- Carries a battery-pack fixture between loading and bonding. The fixture weighs up to 50 kg, its base is 478 × 495 mm, and it may be set down on one edge first.
- Datum: centre of the top face; x right, y back.
- Underneath: two bars, 40 wide and 350 long, at x ±85, with M5 threads at y ±75. A pulling lug has M5 threads at x ±15, y 225. All are screwed from above.
- On top: four locating bars, 20 wide and 180 long, round a space of 480 × 500. Their M6 screws are at x ±75, y ±260 and at x ±250, y −119 and 31.
- Customers' own clamps: M6 on a grid of 90 × 75, three by six, centred.
- Guide rails run below and must stay free of dirt.
- 60 a year.

The locating bars stand outside 480 × 500, so the plate is 520 × 540. It overhangs the carrying bars by 155 mm at each side. The hard case is the fixture landing on one edge: 491 N, 134 mm out from the bar. Even then a plate 25 thick, counted only over the bar's 350 mm, dips 491 × 134³ / (3 × 69,000 × 456,000) = 0.013 mm.

Threads, not bending, decide the thickness. The M6 holes are 14 deep with cores to 17, and in 25 mm they stay blind, so nothing falls through them onto the rails. The M5 screws from above sit in counterbores 6 deep, under the surface on which the fixture slides.

6061 keeps the plate at 19 kg; steel would be 55, all of it to be stopped at each stroke. The plate is faced, profiled and drilled flat on a vacuum table, with corners of radius 12, and black anodised against wear.

CAD program (FreeCAD, mm):

```python
"""Table."""

import FreeCAD as App
import Part
from FreeCAD import Vector

UP = Vector(0, 0, 1)
DOWN = -UP


def pair(pitch, middle=0):
    return [middle - pitch / 2, middle + pitch / 2]


def row(count, pitch, middle=0):
    return [middle + (k - (count - 1) / 2) * pitch for k in range(count)]


def grid(xs, ys, zs):
    """Every point with one of these x, y and z; each is a number or a list."""
    xs, ys, zs = (v if isinstance(v, list) else [v] for v in (xs, ys, zs))
    return [Vector(x, y, z) for x in xs for y in ys for z in zs]


PITCH = {2: 0.4, 2.5: 0.45, 3: 0.5, 4: 0.7, 5: 0.8, 6: 1, 8: 1.25, 10: 1.5, 16: 2}  # ISO 261
CLEAR = {2: 2.4, 2.5: 2.9, 3: 3.4, 4: 4.5, 5: 5.5, 6: 6.6, 8: 9, 10: 11}  # ISO 273
CAP_HEAD = {2: 3.8, 2.5: 4.5, 3: 5.5, 4: 7, 5: 8.5, 6: 10, 8: 13}  # ISO 4762
TABLE_W = 520
TABLE_D = 540
TABLE_T = 25
TABLE_R = 12
TABLE_HOLE_X, TABLE_HOLE_Y = row(3, 90), row(6, 75)
FENCE_W = 20
FENCE_PITCH = 150
SIDE_FENCE_Y = -44
TABLE_RAIL_X = pair(170)
RUNNER_BOLT_Y = pair(150)
LUG_Y = 225
LUG_BOLT_X = pair(30)


def drill(piece, d, depth, points, way):
    return piece.cut([Part.makeCylinder(d / 2, depth, p, way) for p in points])


def tap(piece, m, depth, points, way):
    """Threads are plain; a blind one has its core drilled three pitches further."""
    piece = drill(piece, m, depth, points, way)
    return drill(piece, m - PITCH[m], depth + 3 * PITCH[m], points, way)


def counterbore(piece, m, depth, grip, points, way):
    """A hole for a cap screw, with this much grip left under its head."""
    piece = drill(piece, CAP_HEAD[m] + 1, depth - grip, points, way)
    return drill(piece, CLEAR[m], grip, [p + way * (depth - grip) for p in points], way)


FENCES = [
    *[App.Placement(Vector(0, y, 0), App.Rotation()) for y in pair(TABLE_D - FENCE_W)],
    *[App.Placement(Vector(x, SIDE_FENCE_Y, 0), App.Rotation(UP, 90)) for x in pair(TABLE_W - FENCE_W)],
]

p = Part.makeBox(TABLE_W, TABLE_D, TABLE_T, Vector(-TABLE_W / 2, -TABLE_D / 2, -TABLE_T))
p = p.makeFillet(TABLE_R, [e for e in p.Edges if abs(e.CenterOfMass.z + TABLE_T / 2) < 0.01])
p = tap(p, 6, 14, grid(TABLE_HOLE_X, TABLE_HOLE_Y, 0), DOWN)
p = tap(p, 6, 14, [fence.multVec(Vector(x, 0, 0)) for fence in FENCES for x in pair(FENCE_PITCH)], DOWN)
p = counterbore(p, 5, TABLE_T, 19, grid(TABLE_RAIL_X, RUNNER_BOLT_Y, 0) + grid(LUG_BOLT_X, LUG_Y, 0), DOWN)

result = p
Part.show(result)
```
